There's an L-shaped service opening in the side wall of a rover's hollow beam, and it needs a lid that keeps abrasive dust out. Mechanics take it off to reach the actuator pins inside.

Datum: a point on the opening's straight top edge, x along the beam, y up. The opening is the union of two rectangles hanging from that edge: x −100 to 6, 76 deep, and x −215 to −35, 185 deep. The flat wall already has M5 nuts at (14, −10), (14, −84), (−27, −101.5), (−27, −193), (−223, −10), (−223, −101.5) and (−223, −193).

Rivet heads begin 11 mm above the top edge, a cross member stands on the wall from x = 22, and a 34 mm round flange is centred at (0, −145). The lid carries no load beyond handling. We need four a year, two per rover, one on each side.

A flat lid is enough, because the wall is flat and nothing pushes on it. I cut it by laser from 2 mm 6061-T6, tumble the edges, since hands will hold it, and paint it.

The outline follows the L and laps the wall by 15 mm at the sides and below. That puts the screw centres 7 mm inside the lid's edge, with 4.25 mm of metal outside each 5.5 mm hole. Along the top the lap is only 4 mm, which stays 7 mm clear of the rivet heads. The lid ends 1 mm short of the cross member and 3 mm short of the round flange.

Laid on dry, the lid wouldn't keep the dust out. Its top edge has 237 mm between screws and only that 4 mm lap, so any slight bow opens a gap. I therefore have it fitted on an unbroken 2 mm bead of soft, non-setting sealant round the opening, inside the screws. Where the lid bows by 1 mm, the bead is still squeezed to half its height and spreads to about 3 mm, within the lap. Each time the lid has been off, the mechanic wipes the old bead away and lays a fresh one. The bead belongs to the fitting, so the model below is the lid alone.

The seven holes have half a millimetre of play on M5, so the lid goes on without lining up every nut. A flat lid with plain holes can be turned over, so the same piece serves either side of the rover.

CAD program (build123d, mm):

```python
"""Jack hatch: the lid of the opening through which the actuators' pins are reached."""

import math
from build123d import *

SHEET = 2
CLEAR = {3: 3.4, 4: 4.5, 5: 5.5, 6: 6.6, 8: 9}  # ISO 273 medium
PIVOT_Z = 365
JACK_HATCH = [(-47, 106, 76), (-125, 180, 185)]
HATCH_TOP, HATCH_LAP, HATCH_SCREW_OUT = 510, 15, 8
MOTOR_D = 86


def pierce(d, points):
    """Round holes in the open sketch."""
    with Locations(*points):
        Circle(d / 2, mode=Mode.SUBTRACT)


def hatch_screws(openings):
    """Down both sides of the openings, from their upper edge."""
    spots = []
    for x, wide, high in openings:
        low, rows = high + HATCH_SCREW_OUT, 1 + math.ceil(high / 110)
        spots += [(x + s * (wide / 2 + HATCH_SCREW_OUT), -10 - (low - 10) * k / (rows - 1)) for s in (-1, 1) for k in range(rows)]
    return [p for p in spots if not any(abs(p[0] - x) < wide / 2 and p[1] > -high for x, wide, high in openings)]


openings = JACK_HATCH
motor = False

# Fitted on a fresh 2 mm bead of non-setting sealant, unbroken round the opening and inside the screws.
with BuildPart() as cover:
    with BuildSketch():
        for x, wide, high in openings:
            with Locations((x, 4)):
                RectangleRounded(wide + 2 * HATCH_LAP, high + HATCH_LAP + 4, 6, align=(Align.CENTER, Align.MAX))
        pierce(CLEAR[5], hatch_screws(openings))
        if motor:
            pierce(MOTOR_D + 4, [(0, PIVOT_Z - HATCH_TOP)])
    extrude(amount=SHEET)

result = cover.part
```
